Design the tank body that collects dirty mop water. An air pump evacuates it to 80 mbar below the room, and the vacuum draws the water in. It must hold 2.5 L. Datum: centre of its underside.

It lifts out of a well that gives it 171 mm in x and 181 in y at the top, with 27 mm corners, narrowing 0.8° downward. Two spigots enter from below at (±25, 58), 10 mm high, with rubber sleeves 16 across. One brings water. The other takes air through a float valve inside the tank: plug 11.8 mm with an O-ring for a 12.1 bore, head 22 across and 20 high. A sensor behind the well reads "full" at 124 mm.

The lid lies on the rim at 170; its ribs reach 10 below. A gasket round its skirt, 162.8 × 165.8 mm outside with 23.9 mm corners, seals inside the body's mouth. Its latches, 30 wide, hook 16 below the rim at the middle of the y faces. The owner should see the level. 200,000 a year.

Both connections come from below, yet nothing may run out when the tank is lifted. So each port continues as a standpipe to 138 mm, above the full level. The float valve on top ends at 158, clear of the lid's ribs.

The body is 167 × 170 mm at the rim with 26 mm corners, and holds about 3.0 L at the sensor. Its mouth, 162 × 165 mm, squeezes the lid's gasket by 0.4 on each side. It is clear ABS, injection moulded, with 0.8° of draft so that core and tank part over 170 mm.

The vacuum decides the wall. A flat side of about 165 mm, 2.5 thick and held at its edges, sees 0.31 × 0.008 × 165² / 2.5² = 11 MPa, well under ABS's strength.

The pipes taper with their draft: 15 mm bore below, which squeezes the 16 mm sleeves, and 12.1 on top for the O-ring. Four short ribs on each y face end 16 below the rim, where the latches catch, and a cheek on each side locates them.

The part in build123d (millimetres):

```python
"""Waste tank. The centre of its underside is at (0, 0, 338)."""

from build123d import *

SIDES = (1, -1)  # the two sides of the tank's middle
DRAFT = 0.6
LATCH_LENGTH = 16  # how far below the rim the lid's latches hook
DOOR_WALL = 2.5
TANK = (167, 170)
TANK_Z = 338
TANK_TOP = 508
TANK_R = 26
PORT_Y = 58
WASTE_PORTS = (-25, 25)
TANK_LATCH = 30
STANDPIPE_TOP = TANK_TOP - 32
TANK_DRAFT = 0.8
WORKPLANES = {"z": (Plane.XY, 1), "y": (Plane.XZ, -1), "x": (Plane.YZ, 1)}  # sketches read (x, y), (x, z) and (y, z)


def both(*points):
    """Each point and its mirror image across the middle."""
    return [(side * x, *rest) for x, *rest in points for side in SIDES]


def discs(d, *points):
    with BuildSketch() as sketch:
        with Locations(*(points or [(0, 0)])):
            Circle(d / 2)
    return sketch.sketch


def rects(width, height, *points, r=0, turn=0):
    with BuildSketch() as sketch:
        with Locations(*(points or [(0, 0)])):
            RectangleRounded(width, height, r, rotation=turn) if r else Rectangle(width, height, rotation=turn)
    return sketch.sketch


def prism(sketch, start, end, draft=DRAFT, along="z"):
    """Solids from a sketch: true to size at start, and narrowing toward end by the draft."""
    plane, way = WORKPLANES[along]
    solids = []
    for face in (face for one in (sketch if isinstance(sketch, list) else [sketch]) for face in one.faces()):
        neutral = Plane((0, 0, way * start), z_dir=(0, 0, way * (end - start)))
        solid = Solid.extrude(face.moved(Location((0, 0, way * start))), (0, 0, way * (end - start)))
        if draft:
            solid = solid.draft([side for side in solid.faces() if abs(side.normal_at().Z) < 0.5], neutral, draft)
        solids.append(solid.moved(plane.location))
    return solids


def pad(sketch, start, end, draft=DRAFT, along="z"):
    add(prism(sketch, start, end, draft, along))


def pocket(sketch, start, end, draft=DRAFT, along="z"):
    add(prism(sketch, start, end, draft, along), mode=Mode.SUBTRACT)


def latch_ribs(edge, rim, width):
    """Ribs down a box's walls at y = +-edge, under whose ends its lid's latches catch, and cheeks that locate the latches."""
    ribs = rects(1.5, 2.8, *[(k * (width - 4) / 6, side * (edge + 0.2)) for k in (-3, -1, 1, 3) for side in SIDES])
    cheeks = rects(1.6, 4.7, *both(*[(width / 2 + 1, side * (edge + 1.15)) for side in SIDES]))
    return prism(ribs, rim, rim - LATCH_LENGTH) + prism(cheeks, rim, rim - 8)


ports = [(x, PORT_Y) for x in WASTE_PORTS]
top = STANDPIPE_TOP
vented = False

wall = DOOR_WALL
with BuildPart() as body:
    pad(rects(*TANK, r=TANK_R), TANK_TOP, TANK_Z, TANK_DRAFT)
    add(latch_ribs(TANK[1] / 2, TANK_TOP, TANK_LATCH))
    pocket(rects(TANK[0] - 2 * wall, TANK[1] - 2 * wall, r=TANK_R - wall), TANK_TOP, TANK_Z + wall, TANK_DRAFT)
    pad(discs(19, *ports), TANK_Z + 1, top)
    pocket(discs(15, *ports), TANK_Z, top)
    if vented:  # a notch lets air past the gasket
        pocket(rects(2.4, 8, (40, TANK[1] / 2 - 1)), TANK_TOP, TANK_TOP - 6, 2)

result = body.part
```
